Needed: a pull for drawing a power supply module out of its bay. It folds flat to the right when not in use. 20,000 a year.

Datum: the upright pivot axis, 10.2 mm ahead of the module's front plate.

- Two posts, 6 mm in diameter, stand ahead of the plate, 32 mm apart along that axis. Each has a slot 3 mm wide, whose floor lies 3.2 mm behind the axis. The posts end 3 mm ahead of it.
- A 2 mm spring pin crosses each slot on the axis.
- The handle must stop against the slot floors when folded and when pulled upright, about 90 degrees on.
- Wire guards on the plate come up to 5.4 mm behind the axis. A thumbscrew starts 44 mm to the right.
- The module is 40 mm high, and the handle may not overlap its neighbours.
- Fingers need an opening of at least 22 mm.
- Pull: 80 N, upright.

A bail bent from 6 mm mild steel rod gives a smooth grip with no joints. Its legs are 32 mm apart, so it is 38 mm high overall and leaves 26 mm between them for fingers. The crossbar's middle is 26 mm from the pivot, well short of the thumbscrew. Bends have a 7 mm centre-line radius, which is tight for this rod, but mild steel bears it.

Taking the crossbar as a simple beam, 80 N gives 80 x 32 / 4 / 21.2 = 30 MPa.

The ends are milled to tongues 2.8 mm thick for the 3 mm slots. The flats run 4.3 mm past the pivot, because the posts' corners reach nearly 4 mm from it. One corner of each tongue is rounded to 3 mm, so that it swings past the floor at 3.2 mm. The other stays square and strikes the floor just past upright. Folded, the tongue's side does the same. Polishing and chrome finish the rod.

CAD program (OpenSCAD, mm):

```openscad
/* Handle. Turns about z. The tongues stop it on the floors of the posts' slots: folded by their sides, raised by their square corners. */

$fn = 96;

FAN_PITCH = 32;
ROD = 6;
REACH = 26;
HANDLE_R = 7;
TONGUE = 2.8;
TONGUE_L = 4.3;
LEGS = [FAN_PITCH / 2, -FAN_PITCH / 2];
PIN = 2;

r = ROD / 2;
eps = 0.01;

// A box between limits.
module block(x, y, z) {
    translate([min(x), min(y), min(z)])
        cube([abs(x[1] - x[0]), abs(y[1] - y[0]), abs(z[1] - z[0])]);
}

module bent_rod(d) {
    for (m = [0, 1])
        mirror([0, 0, m]) {
            translate([-ROD / 2, 0, LEGS[0]])
                rotate([0, 90, 0])
                    cylinder(d = d, h = ROD / 2 + REACH - HANDLE_R + eps);
            translate([REACH - HANDLE_R, 0, LEGS[0] - HANDLE_R])
                rotate([90, 0, 0])
                    rotate_extrude(angle = 90)
                        translate([HANDLE_R, 0])
                            circle(d = d);
        }
    translate([REACH, 0, 0])
        cylinder(d = d, h = FAN_PITCH - 2 * HANDLE_R + 2 * eps, center = true);
}

module corner() {
    linear_extrude(2 * FAN_PITCH, center = true)
        difference() {
            translate([-r - eps, 0])
                square(r + eps);
            circle(r);
        }
}

module pin() {
    cylinder(d = PIN, h = 2 * FAN_PITCH, center = true);
}

difference() {
    bent_rod(ROD);
    for (z = LEGS, side = [1, -1])
        block([-ROD, TONGUE_L], [-ROD, ROD], [z + side * TONGUE / 2, z + side * ROD]);
    corner();
    pin();
}
```
